- Gives a metal thread behind a painted ABS front panel, where no fixing may show outside.
- 14 in each kiosk, 14,000 a year.
- Datum: the panel's front face; depths in mm.
- Panel: 6 thick. A pocket to suit the part may be cut in its back, with its floor at depth 5.
- Steel frames rest on the part's free end, at depth 19.
- Thread M4; the studs enter 6.5 and are tightened to 1 N m.
- Across the panel the axis is 204 from the centre line. Between 194 and 215 the panel's back is free; inside 194 it is only 2 thick. Along the panel there is ample room.
- Worst push: 150 N along the axis, from a visitor leaning on the panel.

At 14,000 a year a small mould pays, and ABS can be solvent-cemented to an ABS panel. A brass M4 insert, 8 long, is moulded in, so the full 6.5 mm of stud bites in metal. A 3.2 mm bore runs on behind it, to 11.5 deep. A plain 4 mm bore couldn't be moulded, as its core pin couldn't draw out through the insert, whose M4 thread is only 3.24 mm wide inside. So the insert is screwed onto a core pin whose M4 thread fills it and keeps the melt out, and whose plain 3.2 mm nose forms the bore. The pin is unscrewed after moulding. The bore may be narrower than the stud, as the stud ends inside the insert.

The twist of tightening settles the foot. A round one would leave it all to the cement. Mine is a slot shape, 26 long and 12 wide, so the pocket's walls help to hold it. It lies along the panel, because across it there are only 21 mm free. The bond covers 281 mm².

The post is 11 in diameter at the foot and 14 high, from the pocket's floor to the frames. With 1.5° of draft it ends at 10.3, which leaves 2.6 mm of plastic round the insert. A 150 N push on that ring makes about 2.4 MPa. The foot is 2.5 thick, and the part is gated at its edge.

CAD program (build123d, mm):

```python
"""Boss. z = 0 is the foot's underside, on the pocket's floor at depth 5; z runs back towards the frames, and y along the panel."""

from build123d import *

FASCIA_WALL = 6
DUST_GAP = 2
SCREEN_T = 11
BOSS_D = 11
BOSS_FOOT = (26, 12)
BOSS_FOOT_T = 2.5
INSERT_D = 5
INSERT_L = 8
BORE_D = 3.2  # behind the insert; the core pin's nose draws out through the M4 thread, 3.24 wide inside
BOSS_SEAT = 5
MOUNT = FASCIA_WALL + DUST_GAP + SCREEN_T  # depth of the screens' backs, and of the bosses' tops
DRAFT = 1.5
foot = BOSS_FOOT
high = MOUNT - BOSS_SEAT

with BuildPart() as boss:
    with BuildSketch():
        SlotOverall(*foot, rotation=90)
    extrude(amount=BOSS_FOOT_T, taper=DRAFT)
    with BuildSketch():
        Circle(BOSS_D / 2)
    extrude(amount=high, taper=DRAFT)
    with Locations((0, 0, high)):
        Hole(INSERT_D / 2, INSERT_L)  # moulded round an M4 insert
        Hole(BORE_D / 2, high - BOSS_FOOT_T)

result = boss.part
```
